Needed: the wheel of a worm gear that turns a cleaning disc at about 20 rpm, either way, and holds it at rest. 120,000 a year.

Heights are in mm along the wheel's axis, from the plane of the worm's axis:

- Worm: brass, one start, right-hand, module 1, pressure angle 20°, pitch diameter 10, outside 12, axis 25 away. Its thread is only 1.12 thick at the pitch line; leave 0.2 backlash. Ratio 40 to 1.
- Shaft: steel hexagon, 8.5 across flats, from a collar at -6 up to a bearing at +5. The wheel must not touch the bearing's outer ring.
- Housing: round pocket of radius 22, free from -7.5 to +5.
- Torque: 1.3 N m in work, 1.75 at the peak.
- Grease in the mesh; no other care for life.

At the peak, one tooth carries 1.75 N m / 20 mm = 88 N. The worm covers 6.6 mm of width at the pitch line, so the face is 8 mm wide. A standard module 1 tooth would see about 34 MPa there (88 / (6.6 x 0.39)). The thin brass thread leaves room for teeth 1.82 mm thick, which brings that down.

Acetal slides well on brass. The blank is moulded, and the teeth are then hobbed: they lean at the worm's 5.7°, and a straight draw would not free them.

A 2.4 mm web with six ribs on each side joins the rim to a 14 mm hub. The moulding is still not even: until the teeth are cut, the rim is 4.5 mm thick (21 - 16.5), and its middle lies at the tooth roots, where a shrinkage void would weaken them. The web sets first and can't feed it, so the blank must be gated at the rim, and held under pressure until the rim has set. The hub stands on the collar and ends 0.7 mm short of the bearing. Its hexagon is 8.4 mm, a press on the shaft, with a chamfer at the collar end to start it.

The model, in FreeCAD:

```python
"""Worm wheel. Z runs along its axis, and the plane of the worm's axis, the brief's zero, lies at Z = 38.5."""

import math
import FreeCAD as App
import Part
from FreeCAD import Vector

WALL = 2
RIB = 1.2
UNDER_Z = 23.5
FLOOR_Z = UNDER_Z + WALL
HUB_D = 14
MODULE = 1
TEETH = 40
PRESSURE_ANGLE = 20
TOOTH_GAIN = 0.25  # the acetal teeth are so much thicker than half a pitch, and the thread thinner
WHEEL_FACE, WHEEL_RIM_R, WHEEL_WEB, WHEEL_RIBS = 8, 16.5, 2.4, 6
WORM_PITCH_D = 10
WORM_LEAD = math.pi * MODULE
WHEEL_LEAD = math.pi * TEETH * WORM_PITCH_D
SPLIT_Z = 38.5  # height of the worm's axis
LOWER_BEARING = (10, 19, 5, 12.9)
WHEEL_GRIP = 0.1
SHAFT_HEX = 8.5
COLLAR_H = 2
UPPER_BEARING_Z = 43.5
SHAFT_COLLAR_Z = FLOOR_Z + LOWER_BEARING[2]
WHEEL_HUB_Z = (SHAFT_COLLAR_Z + COLLAR_H, UPPER_BEARING_Z - 0.7)
Z_AXIS = Vector(0, 0, 1)


def polar(r, angle, z=0):
    return Vector(r * math.cos(math.radians(angle)), r * math.sin(math.radians(angle)), z)


def hexagon(across, z):
    corners = [polar(across / 2 / math.cos(math.radians(30)), k * 60, z) for k in range(6)]
    return Part.Face(Part.makePolygon(corners + corners[:1]))


def boss(d, root, tip, draft):
    """A round boss or core pin of diameter d at its tip."""
    height = abs(tip - root)
    grow = height * math.tan(math.radians(draft))
    return Part.makeCone(d / 2 + grow, d / 2, height, Vector(0, 0, root), Vector(0, 0, math.copysign(1, tip - root)))


def wheel_outline():
    """Involute teeth with round roots."""
    pitch = MODULE * TEETH / 2
    base = pitch * math.cos(math.radians(PRESSURE_ANGLE))
    root, foot, tip = pitch - 1.25 * MODULE, pitch - MODULE, pitch + MODULE

    def involute(r):
        return math.sqrt((r / base) ** 2 - 1) - math.acos(base / r)

    def half(r):
        return math.degrees((WORM_LEAD / 2 + TOOTH_GAIN) / (2 * pitch) + involute(pitch) - involute(r))

    edges = []
    for k in range(TEETH):
        a = k * 360 / TEETH
        edges.append(Part.Arc(*[polar(r, a - half(r)) for r in (foot, pitch, tip)]).toShape())
        edges.append(Part.LineSegment(polar(tip, a - half(tip)), polar(tip, a + half(tip))).toShape())
        edges.append(Part.Arc(*[polar(r, a + half(r)) for r in (tip, pitch, foot)]).toShape())
        edges.append(Part.Arc(polar(foot, a + half(foot)), polar(root, a + 180 / TEETH), polar(foot, a + 360 / TEETH - half(foot))).toShape())
    return Part.Wire(edges)


def make_toothed_disc():
    """The teeth are helical, at the worm's lead angle."""
    twist, foot = 360 * WHEEL_FACE / WHEEL_LEAD, SPLIT_Z - WHEEL_FACE / 2
    spine = Part.makePolygon([Vector(0, 0, 0), Vector(0, 0, WHEEL_FACE)])
    helix = Part.makeHelix(WHEEL_LEAD, WHEEL_FACE, 1)
    sweep = Part.BRepOffsetAPI.MakePipeShell(spine)
    sweep.setAuxiliarySpine(helix, True, 0)
    sweep.add(wheel_outline())
    sweep.build()
    sweep.makeSolid()
    disc = sweep.shape()
    disc.rotate(Vector(0, 0, 0), Z_AXIS, -twist / 2)
    disc.translate(Vector(0, 0, foot))
    return disc


def make_worm_wheel():
    recesses, hubs_and_ribs = [], []
    for side, end in zip((-1, 1), WHEEL_HUB_Z):
        web = SPLIT_Z + side * WHEEL_WEB / 2
        recesses.append(boss(2 * WHEEL_RIM_R, SPLIT_Z + side * WHEEL_FACE / 2, web, 2))
        hubs_and_ribs.append(boss(HUB_D, web, end, 1))
        x0, x1 = HUB_D / 2 - 1, WHEEL_RIM_R + 0.5
        rib = Part.makeBox(x1 - x0, RIB, WALL, Vector(x0, -RIB / 2, min(web, web + side * WALL)))
        for k in range(WHEEL_RIBS):
            hubs_and_ribs.append(rib.rotated(Vector(0, 0, 0), Z_AXIS, k * 360 / WHEEL_RIBS))
    wheel = make_toothed_disc().cut(recesses).multiFuse(hubs_and_ribs)

    across, size = SHAFT_HEX - WHEEL_GRIP, 0.8
    bore = hexagon(across, WHEEL_HUB_Z[0]).extrude(Vector(0, 0, WHEEL_HUB_Z[1] - WHEEL_HUB_Z[0]))
    # the lead-in's cone runs on into the bore
    lead_in = Part.makeCone(across / 2 + size, across / 2 - size, 2 * size, Vector(0, 0, WHEEL_HUB_Z[0]))
    return wheel.cut(bore).cut(lead_in)


result = make_worm_wheel()
Part.show(result)
```
